This piston draws and delivers the dose in a hand dispenser, sliding 85 mm in a precision glass cylinder of 12.25 mm bore. With the pump closed its face rests on the cylinder's floor, the datum. The rod's 8 mm shoulder then stands 17 mm up, with an M6 spigot reaching 11 mm below it; a dry FKM O-ring of 2.5 mm cord sits on the rod in a 6.6 mm groove, centred 20.6 mm up. The user presses with up to 30 N, which means 2.5 bar against a blocked outlet. Liquids are dilute acids, alkalis and alcohols that may touch neither metal nor bare rubber here, and the piston must survive steam at 121 °C. It is fitted through a 13 mm opening. Demand is 20,000 a year.

Keeping rod and O-ring dry calls for a piston closed at the bottom, in a material that can itself be the seal. PTFE is, and it is turned from rod.

The body is 12.05 mm across. PTFE grows by roughly 0.17 mm on that diameter between 20 and 121 °C, so the 0.2 mm of play keeps it from jamming in the glass.

Only a narrow crest near the top seals. It is 12.3 mm across, 0.05 mm over the bore, on a lip about 0.5 mm thick. Behind it an 11 mm recess squeezes the O-ring by (11.6 − 11)/2 = 0.3 mm, or 12% of its cord. The ring pushes the lip outward as it wears or creeps.

The recess floor, 17 mm up, meets the rod's shoulder and takes the press. Below it an M6 thread is tapped 13 mm deep. The drilled hole stops 2.5 mm above the piston's face, so the bottom stays closed. The piston is 23 mm long.

CAD program (CadQuery, mm):

```python
"""Piston. Closed at the bottom, so that only PTFE is wetted; a dry O-ring behind the lip makes up for wear and creep."""

import cadquery as cq

ROD_THREAD = (6, 1)
BORE = 12.25
PISTON_L, PISTON_D, PISTON_CHAMFER, PISTON_HOLE, PISTON_TAP = 23, BORE - 0.2, 0.5, 14.5, 13  # the play lets PTFE swell at 121 C
LIP_D, LIP_BORE, LIP_L, LIP_CREST = BORE + 0.05, 11, 6, (1.2, 1.8)  # the crest's edges lie so far under the piston's top


def piston_outline():
    """The piston's side from the top down: a thin lip whose crest seals on the glass, then the body."""
    r, crest = PISTON_D / 2, LIP_D / 2
    return [(r, PISTON_L), (crest, PISTON_L - LIP_CREST[0]), (crest, PISTON_L - LIP_CREST[1]), (r, PISTON_L - LIP_CREST[1] - 1.5), (r, PISTON_CHAMFER)]


floor, bore = PISTON_L - LIP_L, LIP_BORE / 2
piston = (
    cq.Workplane("XZ")
    .polyline([(0, 0), (0, floor), (bore, floor), (bore, PISTON_L - 0.6), (bore + 0.2, PISTON_L), *piston_outline(), (PISTON_D / 2 - PISTON_CHAMFER, 0)])
    .close()
    .revolve(360, (0, 0, 0), (0, 1, 0))
    .copyWorkplane(cq.Workplane("XY", origin=(0, 0, floor)))
    .pushPoints([(0, 0)])
    .cboreHole(ROD_THREAD[0] - ROD_THREAD[1], ROD_THREAD[0], PISTON_TAP, PISTON_HOLE)
)

result = piston
```
